- The visible tip of a dummy screwdriver on a demonstration robot. It hovers over a workpiece and drives no screws.
- It sits in the driver's nose: a flat face 30 mm across with a 6 mm bore, 14 mm deep, on the axis.
- It may stand out at most 35 mm from that face.
- Visitors should recognise it as a screwdriver bit from two metres away.
- It must survive a knock of 50 N sideways at the tip.
- Needed: 20 a year, for dry rooms.

This is a round part with a few steps, so it is turned from bar. C45 steel takes the knock, and blackening gives it the look of a real bit.

The shank is 5.96 mm across and 12 mm long. In the 14 mm bore it leaves room for adhesive round it and at the bottom. A 9 mm collar stops on the nose's face and sets the length.

The collar is 18 mm long; a 4 mm blade follows, tapering to 1.5 mm at the tip, 29 mm out.

Two sections see the knock. At the root of the blade it is 50 N × 11 mm on 4 mm, or 88 MPa. At the shank it is 50 N × 29 mm on 5.96 mm, or 70 MPa. Both are well within C45.

The part in CadQuery (millimetres):

```python
"""Driver bit."""

import cadquery as cq

SLIP = 0.04  # taken off the diameter of a spigot
BIT = 29  # how far it stands out from the nose's face

# (diameter, z)
profile = [(0, -12), (5, -12), (6 - SLIP, -11.5), (6 - SLIP, 0), (9, 0), (9, 18), (4, 18), (4, BIT - 2), (1.5, BIT), (0, BIT)]

result = (
    cq.Workplane("XZ")
    .polyline([(d / 2, z) for d, z in profile])
    .close()
    .revolve(360, (0, 0, 0), (0, 1, 0))
)
```
